- Job: turn the toothed pulley of a linear belt axis from a coupling at its side. Three per robot, 36 a year.
- Datum: the belt's centre plane, positive toward the coupling.
- Pulley: 14 mm H7 bore, 19 mm wide, centred at 0, with a 5 × 5 × 14 mm key.
- Two ball bearings, 12 mm bore and 6 mm wide, have their inner faces at ±11.5 mm.
- Coupling hub: 12 mm bore, from +25 to +36 mm, with a 4 × 4 × 10 mm key.
- The housing ends at −20 mm, and nothing may stand out on that side.
- Worst torque: 8.9 Nm in either direction, with frequent reversals.
- A college workshop should be able to make a spare.

Reversing torque and two keys call for steel, so I turn C45 and blacken it. The shape is a 13.98 mm pulley seat between two 12.01 mm journals. The seat's shoulders lie at ±11.5 mm and locate the bearings' inner rings.

The shaft ends at −18.5 mm, inside the housing, and at +36 mm, flush with the coupling hub. Both journals and the seat are turned in one chucking, so they run true to each other.

The weakest place is the coupling keyseat. Taking only the 9.5 mm left below its 2.5 mm depth as a round shaft, 8.9 Nm gives 16 × 8,900 / (π × 9.5³) = 53 MPa in shear, which is low for C45. Both keyseats face the same way, so they can be milled in one clamping. Chamfers of 0.5 mm start the bearings.

The part in OpenSCAD (millimetres):

```openscad
// Drive shaft.

$fn = 96;

LEAD_IN = 0.5;
KEYS = [[12, 4, 2.5], [14, 5, 3]];  // DIN 6885: shaft diameter, width, depth in shaft
KEY_L = 14;
END_KEY_L = 10;
END_KEY_Z = 30;
WINDOW_W = 23;
SHAFT_D = 14;
JOURNAL_D = 12;
SHAFT_OUT = 36;
DRIVE_BEARING_W = 6;

// The seat of a parallel key on the +x side of a shaft.
module keyseat(d, z, length = KEY_L) {
    key = [for (k = KEYS) if (k[0] == d) k][0];
    width = key[1];
    depth = key[2];
    translate([d / 2 - depth, 0, z])
        rotate([90, 0, 90])
            linear_extrude(width)
                hull()
                    for (side = [-1, 1])
                        translate([0, side * (length - width) / 2])
                            circle(d = width);
}

// A half section of (radius, z) corners, revolved about z.
module drive_shaft_blank() {
    journal = JOURNAL_D / 2 + 0.005;
    seat = SHAFT_D / 2 - 0.01;
    inner = WINDOW_W / 2;
    end = WINDOW_W / 2 + DRIVE_BEARING_W + 1;
    rotate_extrude()
        polygon([
            [0, SHAFT_OUT],
            [journal - LEAD_IN, SHAFT_OUT],
            [journal, SHAFT_OUT - LEAD_IN],
            [journal, inner],
            [seat, inner],
            [seat, -inner],
            [journal, -inner],
            [journal, LEAD_IN - end],
            [journal - LEAD_IN, -end],
            [0, -end]
        ]);
}

difference() {
    drive_shaft_blank();
    keyseat(SHAFT_D, 0);
    keyseat(JOURNAL_D, END_KEY_Z, END_KEY_L);
}
```
